Needed 2,000 times a year, this is the fixed upright pin of a wall lamp's first pivot, and the lamp's three 1.85 mm leads pass through it. Heights are from the middle of the gap between two brass ears. The upper ear has an 11.00 mm bore from 5.5 to 8.2 and must hold the pin; the lower has the same bore from -8.8 to -5.5. A drum with an 11.00 mm bore turns on the pin between them, 90 degrees each way from straight ahead. The leads arrive from the wall side in a channel from -7.8 to -5.5, and leave through a 6 mm hole in the drum at height 0. From inside the pin into the arm they wear a braided glass sleeve, 4.6 mm across. Caps tapped M10 x 0.5, 4.4 deep, close both ends. A spanner on a cap must not turn the pin, and the pivot carries 11.3 N m of overhang.

The pin is bearing, anchor and conduit at once. It is turned from C45 steel, because its openings leave little metal to carry the overhang.

The journal is 10.97 mm, 0.03 under the drum's bore, to keep the arm's droop small. The seat in the upper ear is 11.05, a press fit. Left plain, it would hold by friction alone, and a spanner on a cap might turn the pin and shear the leads. So it has a straight knurl, 0.15 mm deep at 0.6 mm pitch, over its top 2.3 mm. The grooves stop 0.4 mm above the journal, so they don't score the drum's bearing.

An inlet 6.4 x 2.4 mm faces the channel. The leads lie side by side in it, 5.55 mm wide. They rise through a 6 mm throat with 0.6 mm rounded lips, then leave by a window 5.4 mm high. The window reaches 2.3 mm behind the axis, so with the arm at either stop its edge just touches the 4.6 mm sleeve, and stands 0.3 mm off the 4 mm bundle of leads inside. Studs 3.6 mm long take the caps.

The part in CadQuery (millimetres):

```python
"""Root stem."""

import cadquery as cq

PIPE_BORE = 7.3
CAP_PITCH = 0.5
RELIEF_L, RELIEF_DEPTH = 1.8, 0.7  # in pitches, at the foot of each threaded stud
WIRE_HOLE = 6
LIP_R = 0.6
EAR_T = 2.7
CLEVIS_GAP = 11
PAD_T = 0.6
BORE_D, JOURNAL_D, PRESS_D = 11, 10.97, 11.05  # the stem is pressed into the upper ear
KNURL_L, KNURL_DEPTH, KNURL_GROOVES = 2.3, 0.15, 58  # a straight knurl on that seat, 0.6 in pitch, keeps a spanner on a cap from turning the stem against the leads
INLET_W, INLET_H, INLET_END, WINDOW_LOW, WINDOW_HIGH, WINDOW_END = 6.4, 2.381, 1.5, -2.2, 3.2, 2.3  # the stem opens to the channel, and to the arm from stop to stop
CLEVIS_TOP = CLEVIS_GAP / 2 + EAR_T
CLEVIS_LOW = -CLEVIS_TOP - PAD_T
INLET_Z = -(CLEVIS_GAP + INLET_H) / 2
ACORN_D = 10
CAP_STUD = 3.6


def stud(d, pitch, length):
    """A threaded stud on z = 0, with its relief and chamfer."""
    r, relief, depth = d / 2, RELIEF_L * pitch, RELIEF_DEPTH * pitch
    return (
        cq.Workplane("XZ")
        .polyline([(0, 0), (r - depth, 0), (r - depth, relief), (r, relief), (r, length - depth), (r - depth, length), (0, length)])
        .close()
        .revolve(360, (0, 0, 0), (0, 1, 0))
    )


cap_stud = stud(ACORN_D, CAP_PITCH, CAP_STUD)
press = cq.Workplane("XY", origin=(0, 0, CLEVIS_GAP / 2)).circle(PRESS_D / 2).extrude(EAR_T)

stem = (
    cq.Workplane("XY", origin=(0, 0, CLEVIS_LOW))
    .circle(JOURNAL_D / 2)
    .extrude(CLEVIS_TOP - CLEVIS_LOW)
    .edges("<Z")
    .chamfer(0.2)
    .union(press)
    .union(cap_stud.translate((0, 0, CLEVIS_TOP)))
    .union(cap_stud.mirror("XY").translate((0, 0, CLEVIS_LOW)))
)

# a throat with round lips keeps the leads off the windows' edges
stem = (
    stem.faces(">Z")
    .workplane()
    .cboreHole(WIRE_HOLE, PIPE_BORE, CLEVIS_TOP + CAP_STUD - WINDOW_LOW)
    .faces("<Z")
    .workplane()
    .hole(PIPE_BORE, CAP_STUD - CLEVIS_LOW - CLEVIS_GAP / 2)
    .edges("%CIRCLE")
    .edges(cq.selectors.RadiusNthSelector(0))
    .fillet(LIP_R)
)

window = (
    cq.Workplane("XY")
    .box(2 * BORE_D, BORE_D, WINDOW_HIGH - WINDOW_LOW, centered=(True, False, False))
    .translate((0, WINDOW_END - BORE_D, WINDOW_LOW))
)
inlet = cq.Workplane("XZ", origin=(0, INLET_END, INLET_Z)).slot2D(INLET_W, INLET_H).extrude(-BORE_D)

# the knurl's V grooves run out at the seat's top, and stop short of the journal
knurl = (
    cq.Workplane("XY", origin=(0, 0, CLEVIS_TOP - KNURL_L))
    .polarArray(PRESS_D / 2, 0, 360, KNURL_GROOVES)
    .polygon(4, 2 * KNURL_DEPTH)
    .extrude(EAR_T)
)

result = stem.cut(window).cut(inlet).cut(knurl)
```
